- A cross member at the front or rear of a simulator seat's base frame. It passes the driver's weight to two rails below.
- Datum: the rails' top face, on which it lies, and the seat's middle line.
- Its ends meet two side tubes, 40 mm high, whose inner faces are 390 mm apart.
- An M8 bolt comes up from each rail, 95 mm either side of the middle. Its nut is 14 mm across flats and 6.5 high, with a locating collar just under 10.5 mm; it must stay in place when the bolt is out.
- A 2 mm seat pan butts against one long side, level with the datum.
- Load: up to 1,740 N down at one end, when a driver gets out over a front corner of the seat.
- Foam lies above; stay within 40 mm of height.
- Quantity: 10 a year.

The nuts have to be welded in place, so the section must be open from above. A closed tube would hide them. A 30 x 30 x 3 channel with its web down gives a flat seat on the rails and 24 mm between the flanges, room for a 14 mm nut.

One end may carry 1,740 N, 100 mm outside its bolt: 174 N m. With the nut's hole taken out of the web the section still has about 1,120 mm³, so the stress is 155 MPa, within S235's 235.

The piece is sawn 390 mm long to fit between the side tubes. Two 10.5 mm holes, 95 mm either side of the middle, take the nuts' collars and place them without measuring. They are drilled in a jig, since they must match the rails. It is welded into the frame and powder coated with it.

The model, in CadQuery:

```python
"""Seat channel."""

import cadquery as cq

RAIL_Y = 95
FRAME_W = 20
FRAME_H = 30
FRAME_Y = 205
CHANNEL_W = 30
CHANNEL_T = 3
WELD_NUT_PILOT = (10.5, 0.9)
SIDES = (-1, 1)  # right, left
FRAME_GAP = 2 * FRAME_Y - FRAME_W


def make_seat_channel():
    channel = cq.Workplane("XY").box(FRAME_GAP, CHANNEL_W, FRAME_H, centered=(True, True, False))
    inside = (
        cq.Workplane("XY", origin=(0, 0, CHANNEL_T))
        .box(FRAME_GAP, CHANNEL_W - 2 * CHANNEL_T, FRAME_H, centered=(True, True, False))
    )
    pilots = (
        cq.Workplane("XY")
        .pushPoints([(s * RAIL_Y, 0) for s in SIDES])
        .circle(WELD_NUT_PILOT[0] / 2)
        .extrude(CHANNEL_T)
    )
    return channel.cut(inside).cut(pilots)


result = make_seat_channel()
```
